Eighty times a year we need a fixed stop that ends the swing of a cabinet door at 95 degrees, standing on the steel sill 72 mm from the door's pivot towards the middle and 21 mm behind it. A 4 mm thick stay on the door sweeps past, 5.8 to 9.8 mm above the sill; its hook, reaching in to 68 mm from the pivot, must land on the stop, while the inner edge of its arc at 84 mm must pass free, as must the closed door, whose back lies 11 mm behind the pivot. Someone may push the open door with 100 N at its handle, 411 mm from the pivot.

The stop is a plain round post, 12 mm in diameter and 14 mm high, sawn from S235 bar and welded to the sill. A round post needs no alignment, and one piece serves both doors.

It stands 75 mm from the pivot, so it fills 69 to 81 mm. The hook meets it nearly across its full width, and the stay's arc passes 3 mm outside. The closed door stays 4 mm in front. The post ends 4.2 mm above the stay, so a sagging or lifted door still lands on it.

The push at the handle becomes 100 × 411 / 75 = 548 N, about 7.8 mm above the sill. Bending is 548 × 7.8 / 170 = 25 MPa. A 6 mm pin would reach about 200 MPa, too near yield for a door that gets slammed.

CAD program (CadQuery, mm):

```python
"""Door stop."""

import cadquery as cq

DOOR_STOP = (12, 14)


def make_door_stop():
    d, length = DOOR_STOP
    return cq.Workplane("XY").circle(d / 2).extrude(length)


result = make_door_stop()
```
